Four M6 screws hold a carbon propeller to its motor. Their heads must not bear on the laminate; design what goes between.

The propeller's hub is a flat disc, 84 mm across. The screws stand on a 46 mm circle, at 45° and every 90° from there. In the middle the motor's shaft, 15.94 mm across, stands 5 mm out of the hub's face, and should not project in the end.

Each screw pulls with about 5 kN, so that friction can pass 62 N·m of torque; an upper rotor adds some 800 N of thrust against this piece. It spins at up to 3,900 rpm outdoors, so it must run true and be light, and ground crew should see it easily. Sixteen a year.

A bare M6 head bears on about 44 mm², so 5 kN would press on the carbon with 113 MPa. Under a disc 80 mm across, the four screws' 20 kN come to 5.7 MPa on average over some 3,500 mm². The load gathers near the heads, though: spreading at about 30° through 6 mm of metal, each screw's 5 kN reaches a ring 17 mm across, some 190 mm², and presses there with 26 MPa, less than a quarter of what a bare head would.

It is turned from 6061, so the bore and the rim run true together. The 16 mm bore centres it on the shaft. At 6 mm thick, it leaves the shaft's end 1 mm below the surface.

Four curved slots, 10 mm wide, lie between the screws and take out 16 g. They keep 5.6 mm of metal to the 6.6 mm screw holes and 6 mm to the rim, and being evenly spaced they don't upset the balance.

The outer edge has a 2 mm chamfer, for hands. Red anodising makes the hub easy to see and protects it.

CAD program (CadQuery, mm):

```python
"""Propeller cap."""

from math import cos, radians, sin
import cadquery as cq

CLEAR = {3: 3.4, 4: 4.5, 5: 5.5, 6: 6.6, 8: 9, 10: 11, 12: 13}  # ISO 273 clearance holes
LEAD_IN = 0.5


def polar(r, angle):
    return r * cos(radians(angle)), r * sin(radians(angle))


def ring_of(r, count, first=0):
    return [polar(r, first + 360 * k / count) for k in range(count)]


PROP_PILOT, PROP_BOLTS = 16, ring_of(23, 4, 45)  # propeller face: four M6 on 46, pilot 16
CAP_D = 80
CAP_T = 6
CAP_SLOT = (29, 10, 4, 34)


def arc_slots(radius, width, count, sweep, depth):
    inner, outer, half = radius - width / 2, radius + width / 2, sweep / 2
    slot = (
        cq.Workplane("XY")
        .moveTo(*polar(inner, -half))
        .threePointArc(polar(inner, 0), polar(inner, half))
        .tangentArcPoint(polar(outer, half), relative=False)
        .threePointArc(polar(outer, 0), polar(outer, -half))
        .tangentArcPoint(polar(inner, -half), relative=False)
        .close()
        .extrude(depth)
    )
    return [slot.rotate((0, 0, 0), (0, 0, 1), 360 * k / count) for k in range(count)]


cap = (
    cq.Workplane("XY")
    .circle(CAP_D / 2)
    .circle(PROP_PILOT / 2)
    .extrude(CAP_T)
    .faces("<Z").edges().chamfer(LEAD_IN)
    .faces(">Z").edges(cq.selectors.RadiusNthSelector(0)).chamfer(LEAD_IN)
    .faces(">Z").edges(cq.selectors.RadiusNthSelector(-1)).chamfer(2)
)

for slot in arc_slots(*CAP_SLOT, CAP_T):
    cap = cap.cut(slot)

cap = (
    cap.faces(">Z")
    .workplane(origin=(0, 0, CAP_T))
    .pushPoints(PROP_BOLTS)
    .hole(CLEAR[6])
)

result = cap
```
